A worm gearmotor swings a rover's arm. Its shaft is too thin for a proper key, so we want an adapter that stays fast on the shaft and plugs into the arm's cap from above.

Distances run down from the motor's mounting face. The shaft is 6 mm, ends at 23 mm, and has a flat 2.5 mm from its axis from 4.2 mm onward. The cap's bore is 14 mm and starts at 4.2 mm. Its keyway is 4 mm wide, with its floor 8.8 mm from the axis, for a standard 4 x 4 x 16 key. Nothing but the key may stand out beyond the bore.

Torque peaks at 3.5 N m in both directions. The adapter must come out with the motor when that is unscrewed. Quantity: one a year.

Between a 6 mm shaft and a 14 mm bore there are only 4 mm of wall, and the keyseat takes 2.5 of them. That leaves 1.5 mm under the key, which carries 3.5 / 0.007 = 500 N. I make the sleeve of steel for that reason, and stainless 303 because it turns cleanly and needs no coating.

It is 13.98 mm across, so it slides into the cap, and 18.5 mm long, which holds the 16 mm key in a closed seat.

On the shaft, two M4 set screws bear on the flat, opposite the keyseat where the wall is whole. Four millimetres long, they end below the surface. Because the torque reverses, I also bond the 6.02 mm bore to the shaft with retaining compound.

The model, in build123d:

```python
"""Swing hub. z = 0 is its lower end, flush with the end of the motor's shaft; z points up, and the motor's mounting face is at z = 23."""

import math
from build123d import *

KEY = 4
GEAR_KEY = (26, 16)
SWING_HUB_D = 14
SWING_SETS = (5, 13)
Z = Vector(0, 0, 1)
HIGH = (Align.CENTER, Align.CENTER, Align.MAX)
CUT = Mode.SUBTRACT


def sin(a):
    return math.sin(math.radians(a))


def cos(a):
    return math.cos(math.radians(a))


def on(x, y, z, way=Z, along=None):
    """A place whose z points along way and whose x points along along."""
    return Location(Plane((x, y, z), x_dir=along, z_dir=way))


def radial(r, angle, z):
    return on(r * cos(angle), r * sin(angle), z, (cos(angle), sin(angle), 0), Z)


def drill(places, d, depth):
    with Locations(*places):
        Cylinder(d / 2, depth, align=HIGH, mode=CUT)


def lathe_outline(start, outside, inside=(), edge=0.3):
    """Half section (r, z) of a turned piece. outside, inside: (diameter, length) from z = start upward. Outer corners get a lead-in chamfer."""
    def run(steps):
        z, points = start, []
        for d, length in steps:
            points += [(d / 2, z), (d / 2, z + length)]
            z += length
        return points

    out, bore = run(outside), run(inside or [(0, sum(length for _, length in outside))])
    sharp = [q for q in bore[1:-1] if q[0] < 7]
    for k in range(2, len(out) - 2, 2):
        if out[k][0] < min(out[k - 1][0], out[k + 2][0]):  # a groove keeps the edge of its lower wall
            sharp += [q for q in (out[k - 1], out[k + 2]) if q[0] <= min(out[k - 1][0], out[k + 2][0])]
    corners, points = out + bore[::-1], []
    for a, b, c in zip(corners[-1:] + corners, corners, corners[1:] + corners[:1]):
        u, v = Vector(b) - Vector(a), Vector(c) - Vector(b)
        if edge and b[0] > 0 and b not in sharp and u.cross(v).Z > 0 and min(u.length, v.length) > 3 * edge:
            points += [tuple(Vector(b) - u.normalized() * edge)[:2], tuple(Vector(b) + v.normalized() * edge)[:2]]
        else:
            points.append(b)
    return points


def half_section(*turned):
    with BuildSketch(Plane.XZ) as s:
        Polygon(*lathe_outline(*turned), align=None)
    return s.sketch


SWING_HUB_L, SWING_KEY_FLOOR = 18.5, SWING_HUB_D / 2 - 2.5
SWING_HUB = (0, [(SWING_HUB_D - 0.02, SWING_HUB_L)], [(6.02, SWING_HUB_L)])

with BuildPart() as p:
    revolve(half_section(*SWING_HUB), Axis.Z)
    with BuildSketch(Plane.YZ.offset(-SWING_KEY_FLOOR)), Locations((0, SWING_HUB_L / 2)):
        SlotOverall(GEAR_KEY[1], KEY, rotation=90)  # DIN 6885 keyseat
    extrude(amount=-3, mode=CUT)
    drill([radial(SWING_HUB_D / 2, 0, z) for z in SWING_SETS], 4, SWING_HUB_D / 2)

result = p.part
```
